The last casting of a soft pneumatic finger closes its air space and carries the fingertip. Measured forward from the last bending axis, with heights from the underside of the finger's base, the casting behind is 43 mm wide, spans heights 4 to 31, is stepped in by 0.7 mm at top and bottom between 2.3 and 4.5 mm, and ends in a spigot 29.6 wide, from height 8 to 30.3, that tapers 7° between 4.5 and 9.5 mm. Its air room is 27 wide, from height 13 to 29, at up to 85 kPa. A rigid link in each flank, 5.5 thick and centred 18.5 either side, reaches 12.1 mm forward between heights 6.2 and 28.8. A 1.5 mm silicone cover, glued on, closes each flank over it. A bar, 43 by 6 mm, pulls rearward on the front at height 27 with up to 75 N, through cords 18.5 either side. A soft pad, glued on, has a mouth for heights 4 to 19.5 that ends 28 mm forward; it presses with 7.83 N, centred at 22, and its underside, at height -3, carries 5.8 N sideways. A mesh strip, 26 by 0.5, ends inside at height 12. Twenty a year.

Two jobs meet here, so the casting has two halves: a hollow rear that ends the air room and a solid nose for the pad.

The nose keeps the full 43 mm width and is 15.5 mm high, with a 9 mm radius underneath. The pad's 7.83 N acts about 7.4 mm ahead of its root, which gives only 58 / 1,720 = 0.03 MPa. The 5.8 N sideways adds 43 / 4,780 = 0.01 MPa of bending and, acting 14.8 mm below the nose's middle, 86 / 2,720 = 0.03 MPa of shear as it twists the nose, so Shore 30A silicone is enough. A slot runs right out through the nose, so the mesh can be pulled taut while its glue cures and then trimmed.

Above the nose the front wall is 2 mm thick and leans 8°. The bar spreads 75 N over its 43 by 6 mm, 0.29 MPa. How far the thin wall yields there is to be tested.

At the rear, a socket takes the spigot, and thin lips at top and bottom run 2.2 mm further back. Everything opens rearward or forward, so a two-part mould releases it.

The model, in CadQuery:

```python
"""Tip chamber, cut from the whole finger's body. There x runs rearward from the front of the pad; in the result it starts 7 mm ahead of the last bending axis. Heights are the brief's."""

import math
import cadquery as cq

LENGTH = 181.5
BASE_L, BASE_W = 32, 50
BASE_X = LENGTH - BASE_L
SIDES = (-1, 1)
PITCH = 14
BENDS = 8
ROOT_L = 12  # from the first hinge to the base
HINGE_X = [BASE_X - ROOT_L - k * PITCH for k in range(BENDS)]
MIDDLE_X = [x - PITCH / 2 for x in HINGE_X]
HINGE_Z = 12  # the neutral line: the chains' joints and the mesh both lie on it, so the curl changes the length of neither
WIDTH = 46
COVER_T = 1.5
BODY_W = WIDTH - 2 * COVER_T
BOTTOM, TOP = 4, 31
WALL = 2
LAP_L, LAP_TAPER, LAP_LIP, LAP_Z = 5, 7, 0.7, 8  # the scarf round each room: 0.12 MPa of shear at 85 kPa
LAP_LIP_L = 2.2  # the socket's lips run on almost to the edges of slit and notch, so that no seam crosses the middle of a chamber's top
MESH_W, MESH_T, MESH_SKIN, MESH_BOND = 26, 0.5, 0.75, 0.15  # it lies in a slot that leaves room for the bond, under a skin
ROOM_W, ROOM_FLOOR = 27, HINGE_Z + MESH_T / 2 + MESH_SKIN
RIB_R = 1.5  # along the air room's sides
POCKET_DEPTH = 6  # the chain's pocket in each flank
FRONT_X, FRONT_LEAN, FRONT_R = 26.5, 8, 4  # top edge of the last chamber's front wall
NOSE_X, NOSE_TOP, NOSE_R = 11.5, 19.5, 9
CHAIN_Y = 18.5
WALL_HOLE, WALL_HOLE_Z = 2.5, 26.7  # in the silicone: clear of the cord at full curl too
LOBE_W = 5.8
BUMP_R = 2.2
PLAY = 0.2
LEAN = math.tan(math.radians(FRONT_LEAN))
POCKET_FRONT = MIDDLE_X[-1] - LOBE_W / 2 - BUMP_R - PLAY  # the distal link's bump stops here


def front_wall(z):
    """The inside of the last chamber's front wall."""
    return FRONT_X + WALL - (TOP - z) * LEAN


origin = MIDDLE_X[-1]
rear_seam = origin + LAP_L / 2
rear_end = rear_seam + LAP_LIP_L
ceiling = TOP - WALL

# The outline, with its rounded nose
wall_foot = FRONT_X - (TOP - NOSE_TOP) * LEAN
part = (
    cq.Workplane("XZ")
    .polyline([
        (rear_end, TOP),
        (FRONT_X, TOP),
        (wall_foot, NOSE_TOP),
        (NOSE_X, NOSE_TOP),
        (NOSE_X, BOTTOM),
        (rear_end, BOTTOM),
    ])
    .close()
    .extrude(BODY_W / 2, both=True)
)
part = part.edges(cq.selectors.NearestToPointSelector((wall_foot, 0, NOSE_TOP))).fillet(FRONT_R)
part = part.edges(cq.selectors.NearestToPointSelector((NOSE_X, 0, BOTTOM))).fillet(NOSE_R)

# The chain's pockets, and the holes into them through the front wall
for side in SIDES:
    pocket = (
        cq.Workplane("XZ", origin=(0, side * BODY_W / 2, 0))
        .polyline([
            (rear_seam, ceiling),
            (front_wall(ceiling), ceiling),
            (POCKET_FRONT, TOP - (front_wall(TOP) - POCKET_FRONT) / LEAN),
            (POCKET_FRONT, BOTTOM + WALL),
            (rear_seam, BOTTOM + WALL),
        ])
        .close()
        .extrude(POCKET_DEPTH, both=True)
    )
    part = part.cut(pocket)

wall_holes = (
    cq.Workplane("YZ")
    .pushPoints([(side * CHAIN_Y, WALL_HOLE_Z) for side in SIDES])
    .circle(WALL_HOLE / 2)
    .extrude(rear_seam)
)
part = part.cut(wall_holes)

# The air room. Its side edges are rounded against tearing
room = (
    cq.Workplane("XZ")
    .polyline([
        (rear_seam, ROOM_FLOOR),
        (rear_seam, ceiling),
        (front_wall(ceiling), ceiling),
        (front_wall(ROOM_FLOOR), ROOM_FLOOR),
    ])
    .close()
    .extrude(ROOM_W / 2, both=True)
    .faces("|Y")
    .edges()
    .fillet(RIB_R)
)
part = part.cut(room)

# The mesh's slot, open at the nose
mesh_slot = (
    cq.Workplane("YZ")
    .center(0, HINGE_Z + MESH_BOND / 2)
    .rect(MESH_W + 2 * MESH_BOND, MESH_T + MESH_BOND)
    .extrude(rear_seam)
)
part = part.cut(mesh_slot)

# The rear seam: a shoulder between two lips, and the socket for the tapered spigot round the air room
shoulder = cq.Workplane("XY", origin=(rear_seam, 0, BOTTOM + LAP_LIP)).box(
    2 * LAP_LIP_L, BASE_W, TOP - BOTTOM - 2 * LAP_LIP, centered=(False, True, False)
)
spigot_outline = (
    cq.Sketch()
    .rect(TOP - LAP_LIP - LAP_Z, ROOM_W + 2 * (WALL - LAP_LIP))
    .vertices()
    .fillet(RIB_R + WALL - LAP_LIP)
)
spigot = (
    cq.Workplane("ZY", origin=(rear_seam, 0, (LAP_Z + TOP - LAP_LIP) / 2))
    .placeSketch(spigot_outline)
    .extrude(LAP_L, taper=LAP_TAPER)
)
part = part.cut(shoulder).cut(spigot)

result = part.translate((-origin, 0, 0))
```
